Behind a prosthetic knee the two frame walls, 64 mm apart, leave a sloping opening that needs a cover against splashes and fingers; it carries no load. Measured along the slope from the walls' upper pair of M3 screw holes, a second pair lies 24 mm lower, both 5 mm inside the outer face, and the opening runs from 11 mm above to 34 mm below. When the knee is fully bent, the edge of a 48 mm wide socket adapter passes through the cover's plane and comes down to 4 mm above the upper holes. The leg is worn outdoors, and 150 are built a year.

With no load and only 150 a year, a mould would never pay, so the panel is sintered in PA12. It is 63.6 mm wide, bosses included, 41 mm tall and 5 mm thick. Sintered nylon can come out 0.3 mm over, so a panel of the full 64 mm could jam between the walls; this one then still has 0.1 mm of play.

The adapter decides the shape. A notch 50 mm wide and 7 mm deep in the top edge lets it pass, with 1 mm free at each side and 3 mm below its edge. A deeper notch would give the adapter more room but let fingers in: at 15 mm, 18 mm of the opening would stand free above the notch's floor until the knee is fully bent, and a 12 mm test finger would pass. At 7 mm, 10 mm stands free. That alone does not keep fingers out: above the opening nothing spans the walls, and with the leg straight over 40 mm stands open between the panel's top edge and the knee head. Before the leg is worn, that gap needs a guard of its own, such as a soft gaiter from the panel to the knee head, whose folds must stay out of the notch. A taller panel would stand in the adapter's way, so the guard must be a further part. None is drawn yet, and the choice of it lies with the lead engineer.

Under the notch a 5 mm band keeps the full thickness. Below that, the outside is recessed to a 2 mm skin with sloping sides. The recess runs out at the bottom edge, so water drains instead of standing in it.

The screws come in sideways through the walls. Four round bosses, 8 mm across and 6.8 long, thicken the edges there and take M3 threaded inserts, since a thread cut in nylon would wear with repeated removal.

CAD program (build123d, mm):

```python
"""Rear panel. Its origin is on the outer face, midway between the walls and level with the top edge, 8 mm above the upper screw holes; x points inward and z up the slope."""

from build123d import *

PANEL_HALF = 31.8  # 0.2 short of each wall, as sintered nylon can come out oversize
INSERT_D = 4
INSERT_L = 4
COVER_WALL = 2
PANEL_L = 41
PANEL_T = 5
PANEL_SCREWS = (8, 32)
PANEL_DIP_W, PANEL_DIP = 50, 7  # the socket adapter sinks into it at full flexion; deeper would let fingers in
HIGH = (Align.CENTER, Align.CENTER, Align.MAX)
SIDES = (-1, 1)


def facing(point, way):
    """A place at the point whose z axis looks that way."""
    return Plane(origin=point, z_dir=way).location


def on_side(side, y, points):
    """Places on a face that looks sideways, from (x, z) points."""
    return [facing((x, side * y, z), (0, side, 0)) for x, z in points]


with BuildPart() as panel:
    Box(PANEL_T, 2 * PANEL_HALF, PANEL_L, align=(Align.MIN, Align.CENTER, Align.MAX))
    with Locations(*[(PANEL_T, side * (PANEL_HALF - 3.4), -down) for side in SIDES for down in PANEL_SCREWS]):
        Cylinder(4, 6.8, rotation=(90, 0, 0))
    with BuildSketch(Plane.YZ):
        with Locations((0, -PANEL_DIP - 5)):
            RectangleRounded(PANEL_DIP_W, PANEL_L, 10, align=(Align.CENTER, Align.MAX))
    extrude(amount=PANEL_T - COVER_WALL, taper=25, mode=Mode.SUBTRACT)
    with BuildSketch(Plane.YZ):
        RectangleRounded(PANEL_DIP_W, 2 * PANEL_DIP, 2)  # small corners, clear of the adapter's
    extrude(amount=PANEL_T, mode=Mode.SUBTRACT)
    with Locations(*[place for side in SIDES for place in on_side(side, PANEL_HALF, [(PANEL_T, -down) for down in PANEL_SCREWS])]):
        Cylinder(INSERT_D / 2, INSERT_L + 1.5, align=HIGH, mode=Mode.SUBTRACT)

result = panel.part
```
